Biscuits up to 20 mm fall through this housing from a hopper, past a metering drum, onto a platform from which an arm strikes them out. From the bottom middle of the product's back (x right, y up, z forward), it closes against a flat plate at z 44.5 with 2.9 mm screws at (−62.5, 124), (−60.7, 24), (−8.3, 24), (−38, 158.2) and (35, 139), and is held from the front at z 90 at (−49, 107), (14, 102) and (−34, 57); the hopper sits on it at y 156, and the drum, 54 mm across with its front face at z 78, a 15 mm thrust collar 0.7 high on that face and a 12 mm journal 11 long, turns about (−7, 86) with 8.3 N of forward thrust, beside a separate shroud, the comb, at its lower right. From the hopper's left wall a 1 mm reed, leaning 15° to the left, points down at the drum's axis and ends 28.5 mm from it. In front of the housing, a camera and its seat reach back to z 78.5 at y 133.5 and to z 74.8 at y 145. The arm's lip sweeps 121.8 mm about a level axis at y 138, z 38.5, from x −55 to −14, and its two stops send up to 80 N at (−55, 52) and 50 N at (−9.5, 43) through the plate into the chute's walls; 30,000 yearly, food grade.

One injection-moulded ABS piece with 2 mm walls forms the front and, apart from the shroud, the sides of the food path, so no joint crosses the platform. It is drawn forward, and a single core shapes the inside.

The platform is an arc of 123 mm about the arm's axis. It leaves just over 1 mm under the lip, then runs out straight at 9° to throw the treats slightly upward. On the descending side the wall stays at least 26 mm from the drum, so a 20 mm biscuit drops past.

The front wall stands at z 79. Its 12.3 mm bore carries the journal in a boss 10 mm deep, and its face takes the thrust. The wall leans back above y 124 and has two slots right through it for the shroud's tabs.

Screw bosses are 5.8 mm across. The one at (35, 139) stands off the wall, so a web ties it back.

The part in build123d (millimetres):

```python
"""Drum housing."""

import math
from functools import cache
from build123d import *

WIDTH, HEIGHT, DEPTH = 150, 233, 107.5
GAP = 0.3  # between mouldings that slide past each other
WALL = 2
OUTLET_Y = (20, 46.5)
DRUM_AT = (-7, 86)
DRUM_Z = 44.5
DRUM_L = 33.5
JOURNAL_D = 12
JOURNAL_L = 11
SHROUD_R, COMB_ANGLE, COMB_ENDS, COMB_TABS, COMB_TAB_W = 28.4, 60, (-41, 45), (-32, 32), 4
PIVOT_Y = 138
PIVOT_Z = 38.5
FRONT_Z = 79
PLATFORM_R, LAUNCH = 123, 9  # an arc about the pivots, which runs out straight at this slope
MOUTH_Y, MOUTH_Z, FRONT_LEAN_Y = 156, 72, (124, 143)  # the hopper sits on the mouth; the front wall leans back behind the camera
CHUTE_X = (-56.3, -12.7)
REED_ROOM = [(-42, MOUTH_Y - 1.8), (-64.5, 112), (-64.5, 77), (CHUTE_X[0], 65)]  # 26 or more off the drum, so that any treat drops past it
HALF_SCREWS, HALF_BOSS_H = [(-62.5, 124), (-60.7, 24), (-8.3, 24)], 10
MOUNT_SCREWS, MOUNT_Z = [(-49, 107), (14, 102), (-34, 57)], 90
FLARE, FLARE_Y = 35, (173, 129)  # slope of the walls, and the heights at which the left and the right one begin it
HOPPER_SCREWS = [(-38, 158.2), (35, 139)]
REED_LEAN = 15
BIG, SMALL = 2.9, 2.2  # screws for plastics
PILOT = {BIG: 2.3, SMALL: 1.75}
BOSS = {BIG: 5.8, SMALL: 4.6}


def tan(angle):
    return math.tan(math.radians(angle))


def polar(radius, angles, about=(0, 0)):
    return [(about[0] + radius * math.cos(math.radians(a)), about[1] + radius * math.sin(math.radians(a))) for a in angles]


COMB_TURN = Location((*DRUM_AT, 0), (0, 0, COMB_ANGLE))


def patch(x, y, radius=0):
    """A rectangle from x[0] to x[1] and from y[0] to y[1]."""
    with BuildSketch() as outline:
        with Locations((sum(x) / 2, sum(y) / 2)):
            Rectangle(abs(x[1] - x[0]), abs(y[1] - y[0]))
        if radius:
            fillet(outline.vertices(), radius)
    return outline.sketch


def discs(spots, diameter):
    with BuildSketch() as outline:
        with Locations(*spots):
            Circle(diameter / 2)
    return outline.sketch


def figure(points, radius=0):
    with BuildSketch() as outline:
        with BuildLine():
            Polyline(*points, close=True)
        make_face()
        if radius:
            fillet(outline.vertices(), radius)
    return outline.sketch


def grown(sketch, amount):
    with BuildSketch() as outline:
        for face in sketch.faces():
            add(Face(face.outer_wire().offset_2d(amount, kind=Kind.INTERSECTION)) if amount else face)
    return outline.sketch


def drafted(sketch, start, end, draft=1):
    """The sketch at depth start, extruded to depth end. It narrows on the way by the draft, or widens by a negative one."""
    if draft < 0:
        return drafted(grown(sketch, abs(end - start) * tan(-draft)), end, start, -draft)
    with BuildPart() as prism:
        extrude(sketch, abs(end - start), dir=(0, 0, 1), taper=draft)
        if end < start:
            mirror(about=Plane.XY, mode=Mode.REPLACE)
    return prism.part.moved(Pos(0, 0, start))


def across(sketch, x=(-WIDTH, WIDTH)):
    """A side view, drawn in depth and height, extruded from x[0] to x[1]."""
    with BuildPart() as prism:
        extrude(Plane.ZY.offset(-x[0]) * sketch, x[1] - x[0], dir=(1, 0, 0))
    return prism.part


def pilots(spots, screw, start, end):
    """Holes in which screws cut their thread, with a lead-in at start."""
    with BuildPart() as holes:
        add(drafted(discs(spots, PILOT[screw]), start, end, 0.6))
        add(drafted(discs(spots, PILOT[screw] + 0.6), start, start + math.copysign(0.4, end - start), 45))
    return holes.part


def behind(depth):
    return drafted(patch((-WIDTH, WIDTH), (-HEIGHT, 2 * HEIGHT)), -DEPTH, depth, 0)


def mouth(depth):
    """Height of the face on which the hopper sits."""
    return MOUTH_Y - (depth - DRUM_Z) * tan(1)


def above_mouth():
    return across(figure([(0, mouth(0)), (WIDTH, mouth(WIDTH)), (WIDTH, 2 * HEIGHT), (0, 2 * HEIGHT)]))


def reed_x(height):
    """Where the reed's back lies at that height."""
    return DRUM_AT[0] - (height - DRUM_AT[1]) * tan(REED_LEAN)


def throat(grow):
    """The way of the treats from the front: throat, drum chamber, room behind the reed and chute, widened by grow."""
    x, y = DRUM_AT
    right, top, root = x + SHROUD_R, MOUTH_Y + 10, reed_x(MOUTH_Y) - GAP
    lip = (CHUTE_X[1], y - math.sqrt(SHROUD_R ** 2 - (x - CHUTE_X[1]) ** 2))
    with BuildSketch() as outline:
        with BuildLine():
            RadiusArc(lip, (right, y), -SHROUD_R)
            Polyline((right, y), (right, FLARE_Y[1]), (right + (top - FLARE_Y[1]) * tan(FLARE), top), (root, top), (root, REED_ROOM[0][1]), *REED_ROOM, (CHUTE_X[0], 0), (CHUTE_X[1], 0), lip)
        make_face()
    return grown(outline.sketch, grow)


def chamber(grow):
    """The way of the treats, from the hopper's mouth to the platform and the outlet, widened by grow."""
    front, neck, end, top = FRONT_Z + grow, MOUTH_Z + grow, FRONT_Z + 5, MOUTH_Y + 5
    arc = polar(PLATFORM_R + grow, (-90, LAUNCH / 2 - 90, LAUNCH - 90), (PIVOT_Z, PIVOT_Y))
    sill = arc[2][1] + (end - arc[2][0]) * tan(LAUNCH)
    with BuildSketch() as side:
        with BuildLine():
            ThreePointArc(*arc)
            Polyline(arc[2], (end, sill), (end, OUTLET_Y[1]), (front, OUTLET_Y[1]), (front, FRONT_LEAN_Y[0]), (neck, FRONT_LEAN_Y[1]), (neck, top), (PIVOT_Z, top), arc[0])
        make_face()
    with BuildPart() as room:
        add(drafted(throat(grow), DRUM_Z, end, 0.6))
        add(across(side.sketch), mode=Mode.INTERSECT)
    return room.part


def comb_room():
    """Where the comb stands in for the housing's wall."""
    return drafted(patch((COMB_ENDS[0] - 0.5, COMB_ENDS[1] + 0.5), (-2 * SHROUD_R, 0)), DRUM_Z, FRONT_Z, 0.6).moved(COMB_TURN)


def comb_seats(grow, depth):
    """The comb's two tabs, widened by grow, through the wall that starts at that depth."""
    with BuildSketch() as strips:
        for middle in COMB_TABS:
            add(patch((middle - COMB_TAB_W / 2, middle + COMB_TAB_W / 2), (-2 * SHROUD_R, 0)).moved(COMB_TURN))
        add(throat(WALL), mode=Mode.INTERSECT)
        add(throat(0), mode=Mode.SUBTRACT)
    return drafted(grown(strips.sketch, grow), depth, depth + WALL, 0)


def journal_bore():
    with BuildPart() as bore:
        add(drafted(discs([DRUM_AT], JOURNAL_D + GAP), FRONT_Z, DRUM_Z + DRUM_L + JOURNAL_L, 0.5))
        add(drafted(discs([DRUM_AT], JOURNAL_D + GAP + 1), FRONT_Z, FRONT_Z + 0.6, 45))
    return bore.part


def half_pilots():
    return pilots(HALF_SCREWS + HOPPER_SCREWS, BIG, DRUM_Z, DRUM_Z + HALF_BOSS_H)


@cache
def make_drum_housing():
    front, (x, y) = FRONT_Z + WALL, HOPPER_SCREWS[1]
    with BuildPart() as housing:
        add(chamber(WALL))
        add(behind(front), mode=Mode.INTERSECT)
        add([above_mouth(), comb_room()], mode=Mode.SUBTRACT)
        add(comb_seats(WALL, FRONT_Z))
        add(drafted(discs(HALF_SCREWS + HOPPER_SCREWS, BOSS[BIG]), DRUM_Z, DRUM_Z + HALF_BOSS_H))
        add(drafted(patch((x - BOSS[BIG] - WALL, x), (y - 1, y + 2.4)), DRUM_Z, DRUM_Z + HALF_BOSS_H))  # ties that boss to the wall
        add(drafted(discs(MOUNT_SCREWS, BOSS[BIG]), MOUNT_Z, front, -0.5))
        add(drafted(discs([DRUM_AT], JOURNAL_D + 2 * WALL + 0.4), front, DRUM_Z + DRUM_L + JOURNAL_L))
        add([chamber(0), journal_bore(), comb_seats(GAP / 2, FRONT_Z)], mode=Mode.SUBTRACT)
        add([half_pilots(), pilots(MOUNT_SCREWS, BIG, MOUNT_Z, front)], mode=Mode.SUBTRACT)
    return housing.part


result = make_drum_housing()
```
